- An encoder reads a magnet ring on the end of a robot joint's motor shaft. This part sets the air gap between the two: 0.5 mm, within 0.05 mm.
- Datum: the shaft's end face, flat from 26.6 to 29.4 mm diameter. The shaft is 30 mm across.
- The magnet ring is a cup with a 30 mm bore, pressed over the shaft until it seats on this part. Its disc is 1.5 mm thick.
- The reader's face lies nominally 2.5 mm above the datum. From joint to joint, this height varies by a few tenths.
- A key in the cup, 4 mm wide, runs down into the shaft at one side.
- Inside the shaft, 0.2 mm below its end, sits a bearing 26 mm across, which must stay free.
- The fitter can measure each joint.
- Clean and dry, up to 3,800 rpm. Quantity: 4,500 a year.

The height varies by tenths and the gap may vary by only 0.05 mm, so no single thickness will do. The shim therefore comes in grades. The fitter measures the joint and the cup's disc, and picks the nearest. Grades 0.1 mm apart are too coarse: the choice alone can be 0.05 mm off, and strip that is 0.01 mm off its size makes that 0.06 mm. So the grades are 0.05 mm apart. Then the choice is never more than 0.025 mm off, which leaves 0.025 mm for strip and measuring. The program draws the middle grade, and any other once `grade` is set to its number of steps from the middle. The middle grade is 2.5 − 1.5 − 0.5 = 0.5 mm.

Rolled 301 strip is sold in these thicknesses with close tolerance, and it stays flat when the cup is pressed on. All grades have one outline, so one laser job serves them all.

The outside is 29.9 mm, to drop into the cup. The bore is 26.5 mm, which clears the bearing by 0.25 mm all round and covers the whole 1.4 mm wide flat of the shaft's end.

A gap 4.4 mm wide lets the key pass, so the ring is open at one side. Being flat and clamped between two faces, it needs no closed shape.

The part in CadQuery (millimetres):

```python
"""Arm motor ring shim."""

import cadquery as cq

SPIGOT_PLAY = 0.1
RING_PLAY = 0.2
KEYWAY_W = 4
MOTOR_SHIM = 0.5  # the middle grade
GRADE_STEP = 0.05  # between the shim's grades: the nearest is at most half of this off
SHAFT_D = 30  # the cup is pressed over it

bore = SHAFT_D - 3.5
outside = SHAFT_D
key = KEYWAY_W
grade = 0  # steps from the middle grade; negative is thinner
thickness = MOTOR_SHIM + grade * GRADE_STEP

shim = (
    cq.Workplane("XY")
    .circle((outside - SPIGOT_PLAY) / 2)
    .circle(bore / 2)
    .extrude(thickness)
    .cut(
        cq.Workplane("XY").box(
            outside, key + 2 * RING_PLAY, thickness, centered=(False, True, False)
        )
    )
)

result = shim
```
